1,600 of these a year: the arm that carries one motor of a farm drone. Positions run from its inner end.

That end sits 42 mm deep in a clamped socket of 35.1 mm bore, with an M4 key screw from above at 29. The socket's clamping slit, 1.5 mm wide, runs along its underside and passes below the key screw. The motor's clamp grips from 521 to 584, where the room for the tube ends, and the rotor's axis is at 561. A 5 mm peg in the clamp enters the tube at 541 on the motor's side, to set its angle. Half the arms carry the motor on top and half underneath, and I want one part for both.

A speed controller 32.7 mm across slides into the outer end and is held by M3 screws at 529 and 557, opposite the motor. The rotor pulls 110 N at most. Water gets in, so let it out.

The socket and the controller leave room for little more than a 1 mm wall, so strength has to come from the alloy: 7075-T6 tube, 35 x 1 mm, sawn to 583 mm. That carries it through the clamp with 1 mm to spare.

At the socket's mouth, 110 x 519 = 57 N m on a section modulus of 883 mm³ gives 65 MPa. At the key holes, 13 mm further in, the reduced section sees a nominal 78 MPa, with more at the holes' edges. The rotor rises about 5 mm at full pull.

The key hole, 4.1 mm, goes through both walls. The tube can then be turned over for a motor underneath, and whichever hole is lower drains it through the socket's slit.

The peg's hole is 5.2 mm, in one wall; the controller's two are 3.4 mm, in the opposite wall. All are drilled in one jig, because they set the rotor upright. Paint protects the tube from fertiliser.

CAD program (CadQuery, mm):

```python
"""Arm tube."""

import cadquery as cq

ROTOR_R = 815
CLEAR = {3: 3.4, 4: 4.5, 5: 5.5, 6: 6.6}
HINGE_R = 250
SOCKET_SEAT = 4
KEY_X = 33  # a screw through socket and tube sets the rotor's axis upright
ARM_D = 35
ARM_WALL = 1
POD_RIBS = (-20, 0, 20)
TUBE_END = 22
PEG_HOLE = 5.2
ARM_L = ROTOR_R + TUBE_END - HINGE_R - SOCKET_SEAT
ESC_SCREWS = [(-32, 0), (-4, 0)]


def tube(d, wall, length):
    return cq.Workplane("XY").circle(d / 2).circle(d / 2 - wall).extrude(length)


PEG_AT, KEY_AT = ARM_L - TUBE_END + POD_RIBS[0], KEY_X - SOCKET_SEAT
ESC_SCREWS_AT = [ARM_L - TUBE_END + x for x, _ in ESC_SCREWS]
KEY_HOLE = 4.1

peg_hole = cq.Workplane("YZ").center(0, PEG_AT).circle(PEG_HOLE / 2).extrude(ARM_D)
# through both walls, for either way up; the lower one drains
key_hole = cq.Workplane("YZ").center(0, KEY_AT).circle(KEY_HOLE / 2).extrude(ARM_D, both=True)
esc_holes = (
    cq.Workplane("YZ")
    .pushPoints([(0, z) for z in ESC_SCREWS_AT])
    .circle(CLEAR[3] / 2)
    .extrude(-ARM_D)
)

arm = tube(ARM_D, ARM_WALL, ARM_L).cut(peg_hole).cut(key_hole).cut(esc_holes)

result = arm
```
